- Houses a magnetic fluid seal between two nested shafts; air below, vacuum above.
- Datum: top face of the lower bearing z = 0, on the shafts' axis.
- Outside: a ground bore of 42 mm in a shaft of magnetic steel. The joint must be gas-tight, and the unit must come out again.
- Inside: two pole rings of 38.96 mm, each 7 high, with a 4 mm ring magnet between them. The stack lies from z = 1 to 19 and is bonded in.
- The pole rings run 0.05 mm off a 30 mm shaft, so they must be centred.
- Bearings of 30 × 42 mm touch the unit at z = 0 and z = 20, on their outer rings only.
- Air pushes the stack up with about 50 N.
- Baked at 80 °C. One per robot, 150 a year.

If the pole rings touched the shaft around them, its magnetic steel would short the magnet's flux past the fluid. The sleeve therefore has to be non-magnetic, and 316L also suits the vacuum.

Between 42 and 38.96 mm there is only about 1.5 mm of wall. An O-ring groove in the outside, 1.3 mm wide and 0.74 deep, takes a 1 mm cord and squeezes it by a quarter. It leaves 0.75 mm of steel beneath.

At the top a lip reaches 0.7 mm inward and is 1 mm thick. It takes the air's push, so the bond does not carry it alone, and keeps the upper pole ring off the bearing. The sleeve is 20 mm long and so spaces the two bearings.

It is turned. The outside is held to h6 and the bore to H7, which limits the play but not the run-out. Both are therefore finished in one clamping, and the bore runs true to the outside within 0.02 mm, so it stands at most 0.01 mm off centre. The bore alone can't centre the pole rings: at h6 they have 0.02 to 0.04 mm of play a side in it, and with that 0.01 mm the whole 0.05 mm gap could go. They are therefore bonded in on a mandrel that holds them by their bores and the sleeve by its outside; their play leaves room for the bore's 0.01 mm. The sleeve's own play in the 42 mm bore still comes off the gap: 0.01 mm a side, and up to 0.026 mm with that bore ground to H6.

The part in build123d (millimetres):

```python
"""Outer seal sleeve."""

from build123d import *

POLE_H = 8
POLE_RELIEF = 1
MAGNET_H = 4
SLEEVE_T = 1.5
SLEEVE_LIP = 0.7
SLEEVE_GROOVE = (1.3, 0.75)
SEAL_H = 2 * POLE_H + MAGNET_H
OUTER_SEAL = (30, 42)
SHAFT_PLAY = 0.02  # the sleeve's outside is so much under the bore that it sits in


def turned(profile, zero=0, mode=Mode.ADD):
    """Revolves (diameter, height) about z; a third size is the radius of that corner. The height zero becomes z = 0."""
    with BuildSketch(Plane.XZ, mode=Mode.PRIVATE) as section:
        Polygon(*[(d / 2, z - zero) for d, z, *_ in profile], align=None)
        for d, z, r in (corner for corner in profile if len(corner) > 2):
            fillet(section.vertices().sort_by_distance((d / 2, z - zero))[0], r)
    revolve(section.sketch, Axis.Z, mode=mode)


def span(width, middle=0):
    return (middle - width / 2, middle + width / 2)


def sleeve_bore(seal):
    return seal[1] - 2 * SLEEVE_T


def sleeve_groove_d(seal):
    return seal[1] - 2 * SLEEVE_GROOVE[1]


seal = OUTER_SEAL

bore, outside, root, lip = sleeve_bore(seal), seal[1] - SHAFT_PLAY, sleeve_groove_d(seal), SEAL_H - POLE_RELIEF
z0, z1 = span(SLEEVE_GROOVE[0], SEAL_H / 2)
with BuildPart() as sleeve:
    turned([(bore, 0), (outside - 0.6, 0), (outside, 0.3), (outside, z0), (root, z0), (root, z1), (outside, z1), (outside, SEAL_H - 0.3), (outside - 0.6, SEAL_H),
            (bore - 2 * SLEEVE_LIP, SEAL_H), (bore - 2 * SLEEVE_LIP, lip), (bore, lip)])

result = sleeve.part
```
